- Closes the service opening in a robot's upper arm, over the shoulder joint's screws and wires. Comes off for service.
- Datum: the shoulder axis where it meets the casting's flat deck. x runs toward the elbow, z across the arm, height up from the deck.
- The opening is a rounded outline, about x = -72 to 104 and 150 mm wide. At x = 104 its edge leaves the deck and climbs at 45° for about 10 mm.
- Four M3 threads in the deck: x = -41, z = ±41 and x = 70, z = ±32.
- Wires loop up to 18 mm above the deck, between x = 20 and 60 and z = 0 and -45.
- The outside carries on the arm's curved skin without a step.
- Carries no arm load, but people touch it and lean on it.
- Dust and splashes, IP54. 300 a year, with no money for a mould.

The cover has a doubly curved skin and is needed only 300 times a year, so it is printed in PA12 powder and painted. Printing needs no mould and no draft.

The wall is 2.5 mm and follows the arm's skin at an even offset. The dome rises a little under 30 mm over the deck, which leaves room for the wire loop.

The rim stops 1 mm short of the casting all the way round, on the flat and on the 45° ramp. That gap takes a sponge strip 1.5 mm thick. Four 7 mm feet stand 1 mm proud under the screws and meet the deck, so they set the strip's squeeze, provided that the screws are tightened to no more than 0.3 N m. That gives about 500 N, or 34 MPa on the PA12 under each head and 17 MPa in each foot. The 1.2 N m that an M3 takes in steel would put some 136 MPa under the head and crush the floor, as PA12 yields near 45 MPa.

Each screw has a 10 mm boss. A 6.5 mm counterbore sinks the head and leaves a 3 mm floor, so an M3x8 reaches 5 mm into the deck.

The model, in CadQuery:

```python
"""Upper arm cover. y is the height; the origin lies on the shoulder axis, 79 below the deck."""

import math
import cadquery as cq

CLEARANCE = 3.4
COUNTERBORE = 6
FLANGE_T = 8
GEAR_L = 42
CAP_T = 4
COVER_WALL = 2.5
COVER_BOSS = 10
COVER_FOOT = 7
COVER_FLOOR = 3
GASKET_GAP = 1

ROWS = ((77, 32, -77, 32, 77, 2, 2), (79, 33, -78, 46, 79, 2.6, 2), (81, 34, -77, 70, 79, 3.4, 2), (84, 35, -61, 101, 77, 3.7, 2.1),
        (87, 36, -17, 111, 76, 3.7, 2.1), (92, 36, 48, 105, 74, 3.2, 2), (101, 31, 102, 92, 70, 2.8, 2), (110, 2, 136, 84, 73, 2.7, 2),
        (128, -48, 163, 80, 79, 2.6, 2), (160, -84, 186, 78, 79, 2, 2), (204, -76, 208, 75, 76, 2, 2), (234, -71, 234, 71, 71, 2, 2),
        (256, -68, 256, 68, 68, 2, 2))
SEAT = 8  # y of the pitch cartridge's mounting face
WEB = 17  # under the screws of the pitch joint's output; thick where the arm's swing bends it out of its plane
DECK = SEAT + FLANGE_T + GEAR_L + CAP_T + WEB
RAMP = 104  # x where the cover's seam climbs out of the link
COVER_SCREWS = ((-41, 41), (70, 32))  # x and z, on both sides

SPANS, THROAT_DRAFT = 12, math.tan(math.radians(2))


def faired(rows):
    """Sections on the fair curve that the rows steer, as battens do."""
    for _ in range(2):
        between = [[(a + b) / 2 for a, b in zip(p, q)] for p, q in zip(rows, rows[1:])]
        eased = [[(a + 6 * b + c) / 8 for a, b, c in zip(*three)] for three in zip(rows, rows[1:], rows[2:])]
        rows = [rows[0], *(row for pair in zip(between, [*eased, rows[-1]]) for row in pair)]
    return rows


def arch(ax, ay, bx, by, half, throat, back):
    """Points of a section's upper half, from the throat over to the back."""
    points = []
    for i in range(SPANS + 1):
        c, s = math.cos(i * math.pi / SPANS), math.sin(i * math.pi / SPANS) * (i < SPANS)
        n = throat if c > 0 else back
        r = (abs(c) ** n + s ** n) ** (-1 / n)
        u = (1 - r * c) / 2 + THROAT_DRAFT * half * r * s * max(r * c, 0) ** 3 / math.hypot(bx - ax, by - ay) * min(throat - 2, 1)
        points.append(cq.Vector(ax + (bx - ax) * u, ay + (by - ay) * u, half * r * s))
    return points


def body(rows, wall=0.0):
    """A link's outer body, or with a wall the room inside it."""
    sections = faired(rows)
    fine, ribs = [arch(*row) for row in sections], []
    for j in range(0, len(fine), 2):
        here, before, after, points = fine[j], fine[max(j - 1, 0)], fine[min(j + 1, len(fine) - 1)], []
        for i, p in enumerate(here):
            across = here[i + 1] - here[i - 1] if 0 < i < SPANS else cq.Vector(0, 0, -1 if i else 1)
            q = p + across.cross(after[i] - before[i]).normalized() * wall
            points.append(cq.Vector(p.x - wall / 2 if after is here else q.x, p.y + wall / 2 if before is here else q.y, q.z))
        rise = cq.Vector(0, 0, points[SPANS // 2].z * math.pi / SPANS)
        lean = (points[-1] - points[0]).normalized() * (rise.z * THROAT_DRAFT * min(sections[j][5] - 2, 1))
        ribs.append(cq.Edge.makeSpline(points, [rise + lean, rise * -1], parameters=list(range(SPANS + 1)), scale=False))
    skin = cq.Solid.makeLoft([cq.Wire.assembleEdges([rib]) for rib in ribs])
    upper = cq.Workplane(obj=skin).faces("not %PLANE").val()
    ends = [cq.Face.makeFromWires(cq.Wire.assembleEdges([rib, rib.mirror("XY")])) for rib in (ribs[0], ribs[-1])]
    shell = cq.Shell.makeShell([upper, upper.mirror("XY"), *ends])
    return cq.Workplane(obj=cq.Solid.makeSolid(shell))


def above_seam(gap):
    """All that lies on the cover's side of its seam, with an even gap over deck and ramp."""
    x, y = RAMP - gap * math.tan(math.radians(22.5)), DECK + gap
    return (
        cq.Workplane("XY")
        .polyline([(-120, y), (x, y), (x + 70, y + 70), (-120, y + 70)])
        .close()
        .extrude(120, both=True)
    )


def pins(above, d, depth):
    """Cylinders at the cover's screws, from a height above the deck downwards."""
    places = [(x, side * z) for x, z in COVER_SCREWS for side in (1, -1)]
    return cq.Workplane("XZ", origin=(0, DECK + above, 0)).pushPoints(places).circle(d / 2).extrude(depth)


def cover():
    """The part of a link's skin that comes off, with four screw bosses whose feet set the gasket's squeeze."""
    room = body(ROWS, COVER_WALL).cut(pins(60, COVER_BOSS, 62))
    return (
        body(ROWS)
        .intersect(above_seam(GASKET_GAP))
        .cut(room)
        .union(pins(GASKET_GAP, COVER_FOOT, GASKET_GAP))
        .cut(pins(60, COUNTERBORE + 0.5, 60 - COVER_FLOOR))
        .cut(pins(60, CLEARANCE, 61))
    )


result = cover()
```
